When a robot's shoulder overruns, this part softens the blow between the arm and a fixed lug. It surrounds a steel core that is screwed to the arm's flat face: an arc 20 mm thick, from 90 to 108 mm radius about the joint and from −21° to 47° along it, with three M6 cap screws at 99 mm radius and −14°, 12° and 38°. The lug covers radii 88 to 118 and ends 3 mm short of the arm's face; it may strike either end of the arc, and past the soft travel the core takes up to 90 kN. A fixed reducer flange of 159 mm lies inside, a fixed wall stands 48 mm from the arm's face, and gear grease may reach the part. Yearly need: 400.

Grease near the joint points to NBR. I mould it straight over the core, which is first blasted and coated with a bonding agent, so the rubber is bonded to the steel.

The work is done at the two ends of the arc. The rubber runs 5° past the core there, which at 99 mm radius is 8.6 mm to squeeze before the steel takes over. On the inner and outer curves 2 mm is enough, because nothing strikes them. That puts the inside at 88 mm radius, 8.5 mm clear of the reducer's flange.

It stands 38 mm off the arm, 18 above the core, and keeps 10 mm from the fixed wall. Three 12 mm holes go down to the core, wide enough for the 10 mm screw heads, so the screws clamp steel and not rubber. The sides have 1° of draft and the top edge a 2 mm radius, so it leaves the mould in one pull.

The model, in CadQuery:

```python
"""Buffer."""

import math
import cadquery as cq

ARM_INNER = 124
BUFFER_R, BUFFER_X, BUFFER_ARC, BUFFER_HOLES = (88, 110), 86, (-26, 52), (-14, 12, 38)
CORE_R = (90, 108)
CORE_ARC = (-21, 47)
CORE_T = 20


def polar(r, angle):
    return r * math.cos(math.radians(angle)), r * math.sin(math.radians(angle))


def round_hub(r, angle):
    return polar(r, angle)[::-1]


BUFFER_SCREWS = [round_hub(sum(BUFFER_R) / 2, -a) for a in BUFFER_HOLES]
BUFFER_T = ARM_INNER - BUFFER_X


def buffer_outline(radii, angles, corner):
    """z = 0 lies on the arm's face, with the joint's axis at the origin; +y points along the arm, and the angles run from it toward -x."""
    inner, outer = [[round_hub(r, -a) for a in (angles[0], sum(angles) / 2, angles[1])] for r in radii]
    return (
        cq.Sketch()
        .arc(*outer)
        .segment(outer[2], inner[2])
        .arc(*inner[::-1])
        .segment(inner[0], outer[0])
        .assemble()
        .vertices()
        .fillet(corner)
        .reset()
    )


core = cq.Workplane("XY").placeSketch(buffer_outline(CORE_R, CORE_ARC, 3)).extrude(CORE_T)

buffer = (
    cq.Workplane("XY")
    .placeSketch(buffer_outline(BUFFER_R, BUFFER_ARC, 4))
    .extrude(BUFFER_T, taper=1)
    .faces(">Z")
    .edges()
    .fillet(2)
    .cut(core)
    .faces(">Z")
    .workplane(origin=(0, 0, 0))
    .pushPoints(BUFFER_SCREWS)
    .hole(12)
)

result = buffer
```
